Up to 40 sccm of argon at 8 Torr must reach the centre of a heated disc from a 1/4 inch (6.35 mm) face-seal weld gland behind the unit. From the bottom of the disc's brazing socket, 6.4 mm wide and 6 mm deep, the gland's weld end is 491 mm back on the same axis; on the way the line passes an 8.5 mm hole, which it must not touch, and a plastic spacer bored 6.2 mm that grips it and holds other tubes around it. The disc reaches 350 °C, the gas must stay clean, and one is needed for each of 60 units a year.

Both ends are on one axis, so the line is a straight piece of tube, cut to 491 mm with no bend or joint along its length.

I use 6.35 mm 316L tube with a 0.9 mm wall. The outside suits the gland for welding, sits in the socket with 0.05 mm in diameter for the braze, and is 0.15 mm tight in the spacer. In the 8.5 mm hole it keeps an air gap of about 1.1 mm all round. 316L keeps the argon clean and takes the disc's heat.

The bore is 4.55 mm. At 40 sccm and 8 Torr the argon loses about 0.5 Torr along it. The loss rises with the fourth power of a smaller bore, so a heavier wall would cost pressure and gain nothing.

Sawing needs only square, deburred ends, for the socket and the weld.

The part in FreeCAD (millimetres):

```python
"""Gas tube."""

import FreeCAD as App
import Part
from FreeCAD import Vector

CUP_Z = 72
LEDGE_H = 20
DISC_T = 10
BACKPLANE_H = 58
SOCKET_DEPTH = 6
COVER_SEAT_DEPTH = 1
BACKPLANE_Z = CUP_Z + LEDGE_H
DISC_Z = BACKPLANE_H - DISC_T  # the disc's back, in the backplane
SEAT_Z = DISC_Z + COVER_SEAT_DEPTH
SMALL = 6.35
SMALL_WALL = 0.9
GAS_Z = BACKPLANE_Z + SEAT_Z + SOCKET_DEPTH

d, wall, front, bend = SMALL, SMALL_WALL, GAS_Z, -344

# From the front end at the origin down -Z
length = front - bend
end = Vector(0, 0, -length)
tube = Part.makeCylinder(d / 2, length, end).cut(
    Part.makeCylinder(d / 2 - wall, length, end)
)

result = tube
Part.show(result)
```
